This is the floor of a gas stove cart's cabinet, which stands outdoors. 4,000 a year. Datum: middle of the floor's upper face; x right, y rearward.

- It fits between four corner posts whose inner faces lie at x ±448.5 and y ±303.5.
- M6 screws enter from outside: at x ±426 on front and rear, 24 mm down; at y ±281 on both sides, 12 and 36 mm down.
- Caster nuts, 18.5 mm across corners, sit 22.5 mm from both post faces, 41 to 52 mm down.
- A 17 kg propane cylinder stands at (235, 105). Its foot ring is 200 mm across and up to 40 mm deep.
- Two angles, 30 mm deep, are fixed beneath; their flanges cover x 111 to 127 and 343 to 359.
- M6 door pivots at (±391, -294.5).
- M4 screws from above: divider (16, ±200); back panel (0 and ±320, 286.5); door catches (±17 and ±55, -277.5).
- At least 60 cm2 of floor vents in each half.

I make the floor as a shallow pan turned upside down, punched and folded from 1 mm DC01 steel and powder coated. Its 48 mm flanges take the post screws, stiffen the edges and hide the cylinder's foot ring, which hangs up to 40 mm below the floor. The front and rear flanges end in 12 mm lips. These pass the caster nuts with just over 1 mm to spare, so they can't be wider.

The cylinder sits in a 205 mm hole: the ring drops through with 2.5 mm of play all round, and the body bears on the rim. The angles' flanges begin 5.5 mm outside that rim, so the thin floor hardly has to span.

Screws can't be held from inside once the cart is built, so the flanges have 8 mm holes for weld nuts and the floor has 5.4 mm holes for clinch nuts. In each half 21 slots of 45 x 8 mm, toward the front and clear of the cylinder, give 73 cm2.

The part in FreeCAD (millimetres):

```python
"""Base, drawn upside down on the brief's datum: x runs left and z runs down, y still runs rearward."""

import FreeCAD as App
import Part
from FreeCAD import Vector

WIDTH = 900
DEPTH = 610
POST_T = 1.5
PAN_T = 1
BEND_R = 1.5
RELIEF = 0.5  # corner notches reach this far past the bends
RAIL = 48
IN_W, IN_D = WIDTH - 2 * POST_T, DEPTH - 2 * POST_T
LEDGE = 34
LIP = 12
FLANGE = 28
BACK_Y = IN_D / 2 - LEDGE
SCREW_IN = 24
RAIL_PAIR = 12
M6_CLEAR = 6.6
M6_WELD = 8
M4_CLINCH = 5.4
CYLINDER_X, CYLINDER_Y, CYLINDER_SEAT = 235, 105, 205  # takes the foot ring of a 20 lb propane cylinder
DOOR_T = 18
PIVOT_X = 391
PIVOT_Y = (DOOR_T - IN_D) / 2
CATCH_X, CATCH_PITCH, CATCH_D = 36, 38, 16
SIDES = (-1, 1)

DIVIDER_FOOT_SCREWS = [(LIP - FLANGE, s * 200) for s in SIDES]
BACK_LOW_SCREWS = [(x, BACK_Y + LEDGE / 2) for x in (-320, 0, 320)]
CATCH_SCREWS = [(c * CATCH_X + s * CATCH_PITCH / 2, -IN_D / 2 + DOOR_T + CATCH_D / 2) for c in SIDES for s in SIDES]
LOW_PIVOTS = [(s * PIVOT_X, PIVOT_Y) for s in SIDES]

NOTCH = 2 * (BEND_R + PAN_T + RELIEF)
X_AXIS, Y_AXIS = Vector(1, 0, 0), Vector(0, 1, 0)


def block(width, depth, height, z=0):
    return Part.makeBox(width, depth, height, Vector(-width / 2, -depth / 2, z))


def edges_along(shape, axis):
    return [e for e in shape.Edges if abs(e.tangentAt(e.FirstParameter).dot(axis)) > 0.99]


def round_bottom(shape, radius):
    return shape.makeFillet(radius, [e for e in edges_along(shape, Y_AXIS) if e.CenterOfMass.z < RAIL / 2])


def round_all(shape, radius):
    return shape.makeFillet(radius, edges_along(shape, X_AXIS))


def slot(x, y, length, width):
    r = width / 2
    h = length / 2 - r
    a, b = Vector(x + r, y + h, 0), Vector(x - r, y + h, 0)
    c, d = Vector(x - r, y - h, 0), Vector(x + r, y - h, 0)
    outline = Part.Wire([
        Part.Arc(a, Vector(x, y + h + r, 0), b).toShape(),
        Part.LineSegment(b, c).toShape(),
        Part.Arc(c, Vector(x, y - h - r, 0), d).toShape(),
        Part.LineSegment(d, a).toShape(),
    ])
    return Part.Face(outline).extrude(Vector(0, 0, PAN_T))


# floor with the plain side flanges
sides = round_bottom(block(IN_W, IN_D - NOTCH, RAIL), BEND_R + PAN_T).cut(
    round_bottom(block(IN_W - 2 * PAN_T, IN_D, RAIL, PAN_T), BEND_R)
)

# floor with the front and rear flanges, which end in inward lips
front_rear = round_all(block(IN_W - NOTCH, IN_D, RAIL), BEND_R + PAN_T)
front_rear = front_rear.cut(round_all(block(IN_W, IN_D - 2 * PAN_T, RAIL - 2 * PAN_T, PAN_T), BEND_R))
front_rear = front_rear.cut(block(IN_W, IN_D - 2 * LIP, RAIL, RAIL / 2))

base = sides.fuse(front_rear).removeSplitter()

# post screws, through opposite flanges
for s in SIDES:
    x = s * (WIDTH / 2 - SCREW_IN)
    base = base.cut(Part.makeCylinder(M6_WELD / 2, DEPTH, Vector(x, -DEPTH / 2, RAIL / 2), Y_AXIS))
    for t in SIDES:
        start = Vector(-WIDTH / 2, s * (DEPTH / 2 - SCREW_IN), RAIL / 2 + t * RAIL_PAIR)
        base = base.cut(Part.makeCylinder(M6_WELD / 2, WIDTH, start, X_AXIS))

# holes in the floor
for places, d in (
    (DIVIDER_FOOT_SCREWS + BACK_LOW_SCREWS + CATCH_SCREWS, M4_CLINCH),
    (LOW_PIVOTS, M6_CLEAR),
    ([(-CYLINDER_X, CYLINDER_Y)], CYLINDER_SEAT),
):
    base = base.cut([Part.makeCylinder(d / 2, PAN_T, Vector(x, y, 0)) for x, y in places])

# low vents, 73 cm2 in each bay
for s in SIDES:
    base = base.cut([
        slot(s * CYLINDER_X + 30 * i, -150 + 65 * j, 45, 8)
        for i in range(-3, 4)
        for j in range(-1, 2)
    ])

result = base.removeSplitter()
Part.show(result)
```
